- Needed: the large gear that passes a robot's waist motor on to a hollow reducer. 300 a year.
- Datum: the flat face of the reducer's input, on the waist axis, heights upward.
- Reducer input: a spigot 61.96 across and 4 high, and six M5 threads on a 78 mm circle.
- Pinion: module 2, 22 teeth, 20°, axis 100 mm away, teeth from -5 to 20.
- Above: a 60 x 78 x 10 ball bearing, inner ring from 22 to 32. The housing's roof is at 22, and its gear room is 170 mm across.
- A fixed 50 mm tube runs up the middle and must not be touched.
- Torque 20 N m rated and about 37 N m peak, both ways, up to 815 rpm; backlash shows at the tool.
- Runs in grease.

The pinion and the 100 mm distance fix 78 teeth of module 2, so the tips are 160 mm across and clear the room by 5 mm. The peak tooth force is 37 / 0.078 = 475 N, which is light for an 18 mm face. Accuracy matters more than strength.

I therefore use 42CrMo4 bar sold quenched and tempered, and hob it to finished size. A quench after cutting would bend the teeth and bring back the backlash that the fine tooth thickness removes.

A recess of 62 mm, 5 deep, centres the gear on the spigot, and the bearing's journal above is 60.02 for a light press. Both are ground so that the teeth run true. The inner ring rests on a 64 mm shoulder. The bore is 54 mm, 2 mm clear of the tube all round. The screw heads are sunk 6 mm, because only 4 mm remains between gear and roof.

The part in FreeCAD (millimetres):

```python
"""Centre gear."""

import math

import FreeCAD as App
import Part
from FreeCAD import Vector

CLEAR = {3: 3.4, 4: 4.5, 5: 5.5, 6: 6.6, 8: 9, 10: 11, 12: 13.5, 16: 18}
EDGE = 0.5
TIGHT = 0.02

GEAR_BEARING = (60, 78, 10)
GEAR_ROOF = 344
GEAR_Z = 322
WAIST_WHEEL = (2, 78, 18, 0.05)  # module, teeth, width, backlash
TIP_D = WAIST_WHEEL[0] * (WAIST_WHEEL[1] + 2)

# (diameter, end) of each step, outside and inside; root rounds the foot of the tall shoulder
OUTSIDE = [(TIP_D, WAIST_WHEEL[2]), (64, GEAR_ROOF - GEAR_Z), (GEAR_BEARING[0] + TIGHT, GEAR_ROOF - GEAR_Z + GEAR_BEARING[2])]
INSIDE = [(62, 5), (54, GEAR_ROOF - GEAR_Z + GEAR_BEARING[2])]
ROOT = 1


def polar(r, angle, z=0.0):
    return Vector(r * math.cos(math.radians(angle)), r * math.sin(math.radians(angle)), z)


def circle_of(count, pcd, z=0.0):
    return [polar(pcd / 2, 360 * k / count, z) for k in range(count)]


def turned():
    """The turned blank, from z = 0 up, with its edges broken."""
    (rim_d, rim_z), (hub_d, hub_z), (seat_d, top) = OUTSIDE
    (recess_d, recess_z), (bore_d, _) = INSIDE
    rim, hub, seat, recess, bore = rim_d / 2, hub_d / 2, seat_d / 2, recess_d / 2, bore_d / 2
    points = [
        (hub, rim_z + ROOT),
        (hub, hub_z - EDGE),
        (hub - EDGE, hub_z),
        (seat, hub_z),
        (seat, top - EDGE),
        (seat - EDGE, top),
        (bore + EDGE, top),
        (bore, top - EDGE),
        (bore, recess_z + EDGE),
        (bore + EDGE, recess_z),
        (recess, recess_z),
        (recess, EDGE),
        (recess + EDGE, 0),
        (rim - EDGE, 0),
        (rim, EDGE),
        (rim, rim_z - EDGE),
        (rim - EDGE, rim_z),
        (hub + ROOT, rim_z),
    ]
    # drawn on +y, so that the seam falls in a gap between two teeth
    points = [Vector(0, r, z) for r, z in points]
    lean = ROOT * (1 - math.sqrt(0.5))
    foot = Part.Arc(points[-1], Vector(0, hub + lean, rim_z + lean), points[0]).toShape()
    wire = Part.Wire(Part.makePolygon(points).Edges + [foot])
    return Part.Face(wire).revolve(Vector(0, 0, 0), Vector(0, 0, 1), 360)


def flanks(module, teeth, backlash):
    """One involute flank, 20 degrees, as (radius, angle from the tooth's middle), from root to tip."""
    r, pressure = module * teeth / 2, math.radians(20)
    base, root = r * math.cos(pressure), r - 1.25 * module

    def involute(a):
        return math.tan(a) - a

    half = (math.pi * module / 2 - backlash) / (2 * r) + involute(pressure)
    radii = [root + (r + module - root) * (k / 4) ** 1.5 for k in range(5)]
    return [(q, math.degrees(half - involute(math.acos(base / q)))) for q in radii]


def spline(points):
    curve = Part.BSplineCurve()
    curve.interpolate(points)
    return curve.toShape()


def toothed(module, teeth, backlash, z):
    """A spur gear's outline, with a tooth on +x."""
    flank, edges = flanks(module, teeth, backlash), []
    root_r, root_angle = flank[0]
    tip_r = flank[-1][0]
    step = 360 / teeth
    for k in range(teeth):
        at = 360 * k / teeth
        rise = [polar(r, at - a, z) for r, a in flank]
        fall = [polar(r, at + a, z) for r, a in flank]
        edges.append(spline(rise))
        edges.append(Part.Arc(rise[-1], polar(tip_r + 0.1, at, z), fall[-1]).toShape())
        edges.append(spline(fall[::-1]))
        edges.append(Part.Arc(fall[0], polar(root_r, at + step / 2, z), polar(root_r, at + step - root_angle, z)).toShape())
    return Part.Face(Part.Wire(edges))


module, teeth, width, backlash = WAIST_WHEEL
length = OUTSIDE[-1][1]

# six M5 screws, their heads sunk 6 deep
cutters = [Part.makeCylinder(10 / 2, 6 + 0.5, p) for p in circle_of(6, 78, width - 6)]
cutters += [Part.makeCylinder(CLEAR[5] / 2, width + 1.5, p) for p in circle_of(6, 78, -1)]
blank = turned().cut(cutters)

teeth_prism = toothed(module, teeth, backlash, -1).extrude(Vector(0, 0, length + 2))
result = blank.common(teeth_prism)
Part.show(result)
```
